Three thick leads leave each of the drone's motors close under a turning skirt. They need a guide that keeps them off it.

Measure from the motor's axis and from its foot plane. The leads leave the windings 9 mm above the plane, side by side at 8 mm pitch. Each is 5.5 mm thick with soft silicone insulation. A braid covers the three on their way to the speed controller. They cross the base's rim, between radius 66 and 71 mm, through a notch that is open above and below and 30 mm wide at a height of 14 mm. Its flanks lean in by 5° toward the foot plane. The skirt's lower edge turns at a height of 19 mm, out to radius 72 mm.

Beyond radius 90 mm the leads should come out as one round bundle. The guide sits in the notch and must not shake loose. Cooling air, rain and dust pass it. Eight motors an aircraft make 16,000 a year.

Three leads in a row must become a round bundle, and that sets the shape: a funnel, wide at the root and narrow at its end. I mould it in PA6-GF30 with 1.2 mm walls. It is open at the root, so one plain core forms the inside.

The root is 16 mm high and 27.7 to 30.5 mm wide. Its flanks lean by the notch's 5°, so it seats as a wedge and has two faces for adhesive. The root starts 66 mm out. At the flanks, 15 mm off the middle, the round rim ends √(71² − 15²) = 69.4 mm out, so the two overlap by 3.4 mm. The first 6 mm hardly taper, which covers that.

It stands between 1 and 17 mm above the foot plane, so the skirt turns 2 mm clear of it. That holds at the drawn widths only. Each 0.1 mm that the guard is too wide for the notch lifts it by 0.1 / 2 / tan 5° = 0.6 mm, and 0.35 mm would bring it up to the skirt. So the gap must be gauged before the adhesive sets, and a guard that stands less than 1 mm clear is changed for another.

From there the two flanks draw in by 6 mm each up to the end wall at radius 98 mm. The hole there is 11.8 mm. Three 5.5 mm leads bundle to 2.15 × 5.5 = 11.8 mm, so the soft insulation just fills it and the leads can't rattle. The braid would add about 1 mm, so it must end outside the hole.

The part in build123d (millimetres):

```python
"""Lead guard. The origin lies at radius 66, 9 above the foot plane; z runs outward from the root, x away from the foot plane."""

import math
from collections import namedtuple
from build123d import *

CUT = Mode.SUBTRACT
DOWN = (0, 0, -1)
Bore = namedtuple("Bore", "at along d depth kind", defaults=["drill"])  # kind: drill, tap or ream


def both(half):
    """A whole outline from its half on +y. A corner is (x, y) or (x, y, radius)."""
    return [*half, *((c[0], -c[1], *c[2:]) for c in reversed(half))]


GUARD_L = 32
GUARD_WALL = 1.2
GUARD_BORE = 11.8
GUARD_PLAN = both([(-8, 13.85, 2), (8, 15.25, 2)])


def outline(corners, z=0):
    """A closed wire through the corners, rounded where they have a radius."""
    points, runs = [Vector(c[0], c[1], z) for c in corners], []
    for k, (corner, p) in enumerate(zip(corners, points)):
        a, b = (points[k - 1] - p).normalized(), (points[(k + 1) % len(points)] - p).normalized()
        r, half = corner[2] if len(corner) > 2 else 0, math.radians(a.get_angle(b)) / 2
        runs.append((p + a * (r / math.tan(half)), p + (a + b).normalized() * (r / math.sin(half) - r), p + b * (r / math.tan(half))) if r else (p,))
    edges = []
    for run, following in zip(runs, runs[1:] + runs[:1]):
        edges += [Edge.make_three_point_arc(*run)] if len(run) > 1 else []
        edges.append(Edge.make_line(run[-1], following[0]))
    return Wire(edges)


def inset(corners, by, tighter=0):
    """The outline with its sides moved in, all alike or each by its own amount; outer radii shrink by tighter."""
    n = len(corners)
    by = by if isinstance(by, list) else [by] * n
    hand = math.copysign(1, sum(corners[k - 1][0] * c[1] - c[0] * corners[k - 1][1] for k, c in enumerate(corners)))
    inward = [Vector(0, 0, hand).cross(Vector(corners[(k + 1) % n][:2]) - Vector(c[:2])).normalized() for k, c in enumerate(corners)]
    moved = []
    for k, c in enumerate(corners):
        a, b = inward[k - 1], inward[k]
        turn = a.cross(b).Z
        r = max(c[2] - tighter * math.copysign(1, turn * hand), 0.3) if len(c) > 2 and c[2] else 0
        moved.append((c[0] + (by[k - 1] * b.Y - by[k] * a.Y) / turn, c[1] + (by[k] * a.X - by[k - 1] * b.X) / turn, r))
    return moved


def faceted(plan, levels, wall=0):
    """A cover's body, lofted through levels (z, how far each side stands in). With a wall: the room inside, open at the first level."""
    rows = [(z, by if isinstance(by, list) else [by] * len(plan)) for z, by in levels]
    if wall:
        def inner(k, side, z):
            (z0, a), (z1, b) = rows[k], rows[k + 1]
            slope = (b[side] - a[side]) / (z1 - z0)
            return a[side] + slope * (z - z0) + wall * math.hypot(1, slope)
        heights = [rows[0][0] - 1, *(z - 0.4 * wall for z, _ in rows[1:-1]), rows[-1][0] - wall]
        rows = [(z, [max(inner(i, side, z) for i in (k - 1, k) if 0 <= i < len(rows) - 1) for side in range(len(plan))]) for k, z in enumerate(heights)]
    return Solid.make_loft([outline(inset(plan, by, wall), z) for z, by in rows], ruled=True)


def rod(at, along, d, length):
    return Solid.make_cylinder(d / 2, length, Plane(at, z_dir=along))


def drill(bores):
    add([rod(b.at, b.along, b.d, b.depth) for b in bores], mode=CUT)


GUARD_LEVELS = [(0, 0), (6, 0.15), (GUARD_L, [6, 0.6, 6, 0.6])]

with BuildPart() as guard:
    add(faceted(GUARD_PLAN, GUARD_LEVELS))
    add(faceted(GUARD_PLAN, GUARD_LEVELS, GUARD_WALL), mode=CUT)
    drill([Bore((0, 0, GUARD_L), DOWN, GUARD_BORE, GUARD_WALL)])

result = guard.part
```
